With this part a gloved hand screws down the lid of a small centrifuge rotor. It turns in the lid while the lid stands still. Heights are from the top of the lid's web.

- Web: 3 mm thick, with a 25 mm bore (24.97 mm once anodised). A 0.5 mm slip washer, 35 mm across, lies on each side.
- A spiral ring 1.15 mm thick, in a groove 23.9 mm across and 1.3 mm wide, holds the part in the lid with 0.2 mm of end play.
- A steel screw with a knurled head, 17.04 mm across and 3 mm thick, is carried with the head's underside at −2.5. It pulls down with up to 2 kN.
- A fixed post 14 mm across comes up inside to −3.5.
- Torque: up to 3 N m.
- Room above: up to height 19.
- Light weight is wanted, as it spins at 20,000 rpm.
- Steam and ethanol; 1,000 a year.

For grip the head is 54 mm across, so 3 N m needs about 56 N from each side of the hand. Eight shallow flutes, about 15 mm wide and 2.5 mm deep, take gloved fingers, and tumbling removes edges that could cut a glove.

The shank is turned to 24.86 mm. Anodising brings it to 24.89 mm, which leaves 0.08 mm of play in the web. Its 15 mm bore passes over the post. The ring's groove lies just below the web and the second washer.

The screw's head is pressed into a 17 mm hole, 0.04 mm smaller than its knurl, and rests on a shoulder. The knurl bites, so the screw turns with the knob. The bearing ring is about 38 mm², so 2 kN presses at 52 MPa, which 6061-T6 bears.

A recess 47 mm across and 8.5 mm deep saves about 40 g. It leaves 1 mm of wall behind the flutes, the thinnest place. The knob is turned from bar in two set-ups, and the flutes are milled.

The model, in FreeCAD:

```python
"""Knob. The brief's zero, the top of the lid's web, is at z = NECK_Z here."""

import math

import FreeCAD as App
import Part
from FreeCAD import Vector

BREAK = 0.5
ROUND = 1
BLEND = 2
COAT = 0.015  # what hard anodising adds to a face
NECK_Z = 56.5
WEB_T = 3
KNOB_R, KNOB_H, KNOB_CHAMFER, KNOB_HOLE_D = 27, 11, 1.5, 17
RECESS_R, RECESS_DEPTH = 23.5, 8.5
FLUTES, FLUTE_R, FLUTE_ROOT_R, FIRST_FLUTE = 8, 22, 24.5, 1
HEAD_Z = 54
BEARING_D, SHANK_PLAY, SHANK_BORE_D, SHANK_Z, END_PLAY = 25, 0.08, 15, 49.5, 0.2  # both faces hard anodised and greased
WASHER_T = 0.5
CLIP_T = 1.15
CLIP_GROOVE_D = 23.9
CLIP_GROOVE_W = 1.3
WEB_Z, SHANK_R, KNOB_Z = NECK_Z - WEB_T, (BEARING_D - SHANK_PLAY) / 2 - 2 * COAT, NECK_Z + WASHER_T
KNOB_TOP, RECESS_Z = KNOB_Z + KNOB_H, KNOB_Z + KNOB_H - RECESS_DEPTH
CLIP_Z = WEB_Z - END_PLAY - WASHER_T - CLIP_T
AXIS = Vector(0, 0, 1)


def half_section(corners):
    """A face to revolve, from corners (r, z) or (r, z, fillet radius); filleted corners are square."""
    points = [Vector(corner[0], 0, corner[1]) for corner in corners]
    bends = []
    for i, corner in enumerate(corners):
        point = points[i]
        if len(corner) == 3:
            radius = corner[2]
            back = (points[i - 1] - point).normalize() * radius
            ahead = (points[(i + 1) % len(points)] - point).normalize() * radius
            middle = point + (back + ahead) * (1 - math.sqrt(0.5))
            bends.append((point + back, middle, point + ahead))
        else:
            bends.append((point,))
    edges = []
    for i, bend in enumerate(bends):
        edges.append(Part.LineSegment(bends[i - 1][-1], bend[0]).toShape())
        if len(bend) == 3:
            edges.append(Part.Arc(*bend).toShape())
    return Part.Face(Part.Wire(edges))


def groove(mouth_r, root_r, z, width):
    return half_section([(mouth_r, z), (root_r, z), (root_r, z + width), (mouth_r, z + width)])


KNOB_SHANK = [(SHANK_R, SHANK_Z, BREAK), (SHANK_R, KNOB_Z), (KNOB_R, KNOB_Z, ROUND)]
KNOB_HEAD = [(KNOB_R, KNOB_TOP - KNOB_CHAMFER), (KNOB_R - KNOB_CHAMFER, KNOB_TOP)]
KNOB_RECESS = [(RECESS_R, KNOB_TOP, BREAK), (RECESS_R, RECESS_Z, BLEND), (KNOB_HOLE_D / 2, RECESS_Z, BREAK)]
KNOB_BORE = [(KNOB_HOLE_D / 2, HEAD_Z), (SHANK_BORE_D / 2, HEAD_Z), (SHANK_BORE_D / 2, SHANK_Z + ROUND), (SHANK_BORE_D / 2 + ROUND, SHANK_Z)]
CLIP_GROOVE = (SHANK_R, CLIP_GROOVE_D / 2, CLIP_Z, CLIP_GROOVE_W)

knob = half_section(KNOB_SHANK + KNOB_HEAD + KNOB_RECESS + KNOB_BORE).revolve(Vector(), AXIS, 360)
knob = knob.cut(groove(*CLIP_GROOVE).revolve(Vector(), AXIS, 360))
flute = Part.makeCylinder(FLUTE_R, KNOB_H, Vector(FLUTE_ROOT_R + FLUTE_R, 0, KNOB_Z))
for i in range(FLUTES):
    knob = knob.cut(flute.rotated(Vector(), AXIS, FIRST_FLUTE + i * 360 / FLUTES))

result = knob.removeSplitter()
Part.show(result)
```
